In a gravity lane, cans 178 mm long and 108 or 157 mm in diameter fall at the rear and then roll forward on a lower track, and this piece keeps them square by their ends. From the lane's mid-length and its base wire's axis, the centre of a 157 mm can travels forward at about 120 mm high at 42 mm behind the middle, sinking to 95 mm high at 244 mm in front; uprights outside the lane, with inner faces 98.5 mm from its centre line, offer support at 228 mm behind and at 16 and 220 mm in front, and rear track legs can be joined at 287.5 mm behind. Cans weigh up to 3 kg, users reach in at the front, and 20,000 pieces are needed a year.

A single 5 mm S355 wire can guide both sides and tie them together across the rear. Its sides run at ±96 mm, touching the uprights, and leave 187 mm clear for a 178 mm can.

Along the track the wire is level at 100 mm. That is within about 20 mm of the large can's centre all the way, so the can is guided near its axis, and the small can's end still covers it. From 42 mm behind the middle it climbs to 230 mm at the rear, so it also meets cans on their way down. The rear bar, 290 mm behind the middle, backs up the track legs.

At the front a plain end would point at the user's hands. Each side instead turns down through a 10 mm radius and runs back 44 mm, 20 mm lower. The return crosses the front upright again, so it is welded there too, and its end lies inside the lane's side.

The part in OpenSCAD (millimetres):

```openscad
// Side guide.

$fn = 96;

WIRE_D = 5;
BEND_R = 7.5;
// half width and half length of the rails; the lane takes a No. 10 can, 157 x 178
LANE = 96;
END_Y = 290;
GUIDE_Z = 230;
KNEE_Y = 42;
KNEE_Z = 100;
RETURN_Y = -244;
RETURN_R = 10;
RETURN_L = 44;
WIRE_EDGE = 0.5;  // chamfer on the free ends of wires

back_z = KNEE_Z - 2 * RETURN_R;
slope = atan2(GUIDE_Z - KNEE_Z, END_Y - KNEE_Y);
knee_l = BEND_R * tan(slope / 2);  // from the knee to the start of its bend

// Directions across the wire: x and up(a) while it runs at angle a in the side plane
x_dir = [1, 0, 0];
function up(a) = [0, -sin(a), cos(a)];
along = [0, cos(slope), sin(slope)];

// Angles through a bend
function turn(from, to) =
    let (n = ceil(abs(to - from) * $fn / 360))
    [for (i = [0:n]) from + (to - from) * i / n];

// Section of the wire around p, in the plane of u and v
function ring(p, u, v, r = WIRE_D / 2) =
    [for (i = [0:$fn - 1]) let (a = 360 * i / $fn) p + r * (cos(a) * u + sin(a) * v)];

// Sections along one side, from the free end to the wire that crosses
function side_guide_path() = let (
    end = [-LANE, RETURN_Y + RETURN_L, back_z],
    return_c = [-LANE, RETURN_Y, KNEE_Z - RETURN_R],
    knee_c = [-LANE, KNEE_Y - knee_l, KNEE_Z + BEND_R],
    corner_c = [-LANE, END_Y, GUIDE_Z] + BEND_R * (x_dir - along)
) [
    // chamfered free end
    ring(end, x_dir, up(180), WIRE_D / 2 - WIRE_EDGE),
    ring(end - [0, WIRE_EDGE, 0], x_dir, up(180)),
    // return bend
    for (a = turn(180, 0)) ring(return_c + RETURN_R * up(a), x_dir, up(a)),
    // knee
    for (a = turn(0, slope)) ring(knee_c - BEND_R * up(a), x_dir, up(a)),
    // corner at the end of the rail
    for (a = turn(0, 90))
        let (u = cos(a) * x_dir - sin(a) * along)
        ring(corner_c - BEND_R * u, u, up(slope))
];

// Skin over a row of sections, closed at both ends
module sweep(rings) {
    n = len(rings[0]);
    last = (len(rings) - 1) * n;
    polyhedron(
        points = [for (section = rings) for (p = section) p],
        faces = [
            [for (k = [n - 1:-1:0]) k],
            for (i = [0:len(rings) - 2]) for (k = [0:n - 1])
                let (next = (k + 1) % n)
                [i * n + k, i * n + next, (i + 1) * n + next, (i + 1) * n + k],
            [for (k = [0:n - 1]) last + k]
        ],
        convexity = 6
    );
}

side = side_guide_path();

// Along one side, across, and back along the other
sweep([
    for (section = side) section,
    for (i = [len(side) - 1:-1:0]) [for (p = side[i]) [-p[0], p[1], p[2]]]
]);
```
